The upright slide of a probe positioner runs on two rows of balls. This part is screwed behind one edge of the moving plate and holds a raceway, by which the slide's play is taken up. Origin: the plate's back face, the slide's middle and mid-length of the raceway; x is forward, z up.

- Raceway: a strip 32 x 3 x 1.8 mm, held endways, centred on x -3.5, its back at y -12.4.
- Preload: about 90 N toward the balls, spread along the strip. It must be set from outside, on the finished slide.
- Plate: a groove from y -10.3 to -13.5, 0.7 mm deep, takes the reaction on its outer wall. Two M3 screws from the front, at y -16, z -14.25 and 5.75, reach back to x -6.2.
- Fixed body: face at x -7, flank at y -8.8. Keep clear.
- 360 a year, in a small machining shop.

Play has to be taken up from outside, so three M2.5 threads run from the outer side straight to the raceway's back, at mid-length and 10.5 mm either way. Each screw gives about 30 N of the 90 N. The threads are 7.6 mm long, enough to hide a 6 mm set screw.

They pass beside the two M3 threads that hold the cheek. The closest pair is 3.75 mm apart along the slide, which leaves 1 mm of metal between the holes.

The reaction goes into the plate through a lip 0.5 mm high: 90 N/(37.5 × 0.5 mm) = 4.8 N/mm². The lip stays 0.2 mm off the groove's floor, so the cheek seats flat.

The raceway's seat is cut by a 6 mm cutter, whose curved run-outs stop the strip endways. They make the seat 36.8 mm long at the face, hence a cheek of 37.5 mm. It is milled from 6061-T6 aluminium and clears the body by 0.3 mm.

The part in CadQuery (millimetres):

```python
"""Z adjusting cheek."""

import cadquery as cq

MATCHED = 0.005  # the raceway's play in the width of its seat
GAP = 0.3  # between sliding plates
RACE_H = 3
RACE_BACK = 2.4
WAY_GAP = 1.2
SLIDE_W = 40
HALF = SLIDE_W / 2
WAY, SLIDE_RACE = 10, (32, 6, 4)  # from the middle; the raceway's length, its balls and their pitch
KEYSEAT_D, KEYSEAT_W = 6, RACE_H + MATCHED  # the cutter that leaves a seat's ends, and its width for a thumb fit
LIP_OUT = 13.5
LIP_GROOVE_DEPTH = 0.7
LIP_H = LIP_GROOVE_DEPTH - 0.2  # clear of the groove's floor, so that the cheek seats on its screwed face alone
ADJUSTER = (2.5, 6)
ADJUSTERS = (-10.5, 0, 10.5)
CHEEK_SCREW_Y, CHEEK_SCREWS_Z = 16, (18.5, 38.5)
BODY_TOP = 51.5
LEG_FRONT = 35
LEG_UNDER = 14
Z_WAY_X = 38.5
Z_MID = (LEG_UNDER + BODY_TOP) / 2
PLATE_BACK = 42


def make_z_cheek():
    """The cheek on the negative side, with the threads of the adjusting screws. The brief's origin lies at (42, 0, 32.75) here."""
    height = BODY_TOP - LEG_UNDER
    inner = WAY + WAY_GAP
    body = (
        cq.Workplane("XY", origin=(LEG_FRONT + GAP, -HALF, LEG_UNDER))
        .box(PLATE_BACK - LEG_FRONT - GAP, HALF - inner, height, centered=False)
        .edges("|Z and <Y")
        .chamfer(0.4)
    )
    lip = cq.Workplane("XY", origin=(PLATE_BACK, -LIP_OUT, LEG_UNDER)).box(
        LIP_H, LIP_OUT - inner, height, centered=False
    )

    # The closed seat of the raceway
    reach = KEYSEAT_D / 2 - RACE_BACK
    keyseat = (
        cq.Workplane("YZ", origin=(Z_WAY_X, 0, 0))
        .center(-(WAY - reach), Z_MID)
        .slot2D(SLIDE_RACE[0] + KEYSEAT_D, KEYSEAT_D, 90)
        .extrude(KEYSEAT_W / 2, both=True)
    )

    screws = (
        cq.Workplane("YZ", origin=(LEG_FRONT, 0, 0))
        .pushPoints([(-CHEEK_SCREW_Y, z) for z in CHEEK_SCREWS_Z])
        .circle(3 / 2)
        .extrude(PLATE_BACK - LEG_FRONT)
    )
    adjusters = (
        cq.Workplane("XZ", origin=(0, -WAY, 0))
        .pushPoints([(Z_WAY_X, Z_MID + z) for z in ADJUSTERS])
        .circle(ADJUSTER[0] / 2)
        .extrude(HALF - WAY)
    )
    return body.union(lip).cut(keyseat).cut(screws).cut(adjusters)


result = make_z_cheek()
```
